Two hand knobs clamp the cross bar of a folding pull-up bar to its arms.

- The thread is a bought steel insert, M10 and 25 mm long: round, 14 mm across, at both ends, with a hexagon 14.5 mm across flats over the middle 12.5 mm. The knob must grip it so that it neither turns nor pulls out.
- The insert's lower end bears on a flat washer 20 mm across. The bolt stands 13.5 mm above that washer.
- The user tightens it by hand, often a damp one, to 3 to 5 N m.
- The space above the washer is free for 45 mm.
- No sharp edges, since arms and shoulders pass close by.
- Sweat, damp garages; 40,000 a year.

Hand torque sets the size. At 50 mm across, 4 N m needs 4,000 / 25 = 160 N around the rim, so the fingers want something to push on: six lobes, parted by flutes 4 mm deep. The top edge is rounded by 9 mm for passing shoulders. Left as cut, the flutes' edges would be corners of about 120 degrees and the skirt's rim would have corners of about 90, which the brief forbids. So the flutes' edges are rounded by 1.5 mm and both edges of the rim by 1 mm. The hollow's corners behind the flutes' edges are rounded by 1.5 mm too, so that the rim's inner round runs on without a break.

The knob is PA6, moulded directly over the insert. The nylon closes round the hexagon and over its shoulders, which stops the insert both turning and pulling out.

A solid lump would sink and cool slowly, so the head is cored from below. It has a 3 mm shell, a 20 mm hub round the insert and 1.8 mm ribs that carry the torque from the flutes to the hub. Draft is 1 degree, and the mould parts 1 mm above the skirt's rim, where the outer round ends.

The knob is 25 mm high, as long as the insert. The hub reaches 7 mm below the skirt, so only the hub and insert meet the washer.

The model, in FreeCAD:

```python
"""Knob."""

import FreeCAD as App
import Part
from FreeCAD import Vector
from math import cos, radians, sin, tan

KNOB_D, KNOB_H, KNOB_SKIRT, KNOB_SHOULDER, KNOB_DRAFT = 50, 25, 18, 9, 1
KNOB_LOBES, FLUTE_R, FLUTE_DEEP = 6, 11, 4
FLUTE_EDGE_R, RIM_EDGE_R = 1.5, 1  # rounds for the hand and for passing shoulders
KNOB_WALL, KNOB_HUB, KNOB_RIB = 3, 20, 1.8
INSERT_D = 14
INSERT_FLATS = 14.5
KNOB_RIM = KNOB_H - KNOB_SKIRT

ORIGIN, Z_AXIS = Vector(0, 0, 0), Vector(0, 0, 1)


def knob_dome(inset):
    """The fluted head, or the hollow in it."""
    draft = radians(KNOB_DRAFT)
    flute_r = FLUTE_R + inset
    flute = Part.makeCone(
        flute_r,
        flute_r + KNOB_H * tan(draft),
        KNOB_H,
        Vector(KNOB_D / 2 - FLUTE_DEEP + FLUTE_R, 0, 0),
    )
    flutes = [flute.rotated(ORIGIN, Z_AXIS, i * 360 / KNOB_LOBES) for i in range(KNOB_LOBES)]

    # drafted skirt, up to where the shoulder's round begins
    top = KNOB_H - inset
    round_r = KNOB_SHOULDER - inset
    skirt_top = top - round_r * (1 - sin(draft))
    skirt_r = KNOB_D / 2 - inset
    skirt_top_r = skirt_r - (skirt_top - KNOB_RIM) * tan(draft)
    skirt = Part.makeCone(skirt_r, skirt_top_r, skirt_top - KNOB_RIM, Vector(0, 0, KNOB_RIM))

    # rounded shoulder and flat top
    flat_r = skirt_top_r - round_r * cos(draft)
    start = Vector(skirt_top_r, 0, skirt_top)
    middle = Vector(flat_r + round_r * cos(radians(45)), 0, top - round_r + round_r * sin(radians(45)))
    end = Vector(flat_r, 0, top)
    arc = Part.Arc(start, middle, end).toShape()
    lines = Part.makePolygon([end, Vector(0, 0, top), Vector(0, 0, skirt_top), start])
    cap = Part.Face(Part.Wire([arc] + lines.Edges)).revolve(ORIGIN, Z_AXIS, 360)
    cap = cap.rotated(ORIGIN, Z_AXIS, 180 / KNOB_LOBES)  # puts the surface's seam on a lobe, clear of the flutes' rounds

    dome = skirt.fuse(cap).cut(flutes)
    # the flutes' edges alone are neither arcs nor straight
    flute_edges = [e for e in dome.Edges if not isinstance(e.Curve, (Part.Circle, Part.Line))]
    return dome.makeFillet(FLUTE_EDGE_R, flute_edges)


def make_knob_insert():
    """Moulding insert: round ends, a hexagon between them."""
    corner = Vector(INSERT_FLATS / cos(radians(30)) / 2, 0, KNOB_H / 4)
    corners = [App.Rotation(Z_AXIS, i * 60).multVec(corner) for i in range(6)]
    hexagon = Part.Face(Part.makePolygon(corners + corners[:1])).extrude(Vector(0, 0, KNOB_H / 2))
    return Part.makeCylinder(INSERT_D / 2, KNOB_H).fuse(hexagon)


def rectangle(length, width, z):
    """Centred rectangular wire at height z."""
    x, y = length / 2, width / 2
    return Part.makePolygon(
        [Vector(-x, -y, z), Vector(x, -y, z), Vector(x, y, z), Vector(-x, y, z), Vector(-x, -y, z)]
    )


hub_height = KNOB_H - KNOB_WALL
hub = Part.makeCone(KNOB_HUB / 2, KNOB_HUB / 2 + hub_height * tan(radians(KNOB_DRAFT)), hub_height)

# ribs from the hub to the flutes
rib_length = KNOB_D - 2 * FLUTE_DEEP - KNOB_WALL
rib_depth = KNOB_SKIRT / 2
rib_draft = 2 * rib_depth * tan(radians(KNOB_DRAFT))
rib = Part.makeLoft(
    [
        rectangle(rib_length, KNOB_RIB, KNOB_H - KNOB_WALL),
        rectangle(rib_length - rib_draft, KNOB_RIB - rib_draft, KNOB_H - KNOB_WALL - rib_depth),
    ],
    True,
    True,
)

# rounded at both edges of the skirt's rim
shell = knob_dome(0).cut(knob_dome(KNOB_WALL))
rim = min(shell.Faces, key=lambda f: f.CenterOfMass.z)
shell = shell.makeFillet(RIM_EDGE_R, rim.Edges)

knob = shell.fuse(hub)
for i in range(KNOB_LOBES // 2):
    knob = knob.fuse(rib.rotated(ORIGIN, Z_AXIS, i * 360 / KNOB_LOBES))

result = knob.cut(make_knob_insert())
Part.show(result)
```
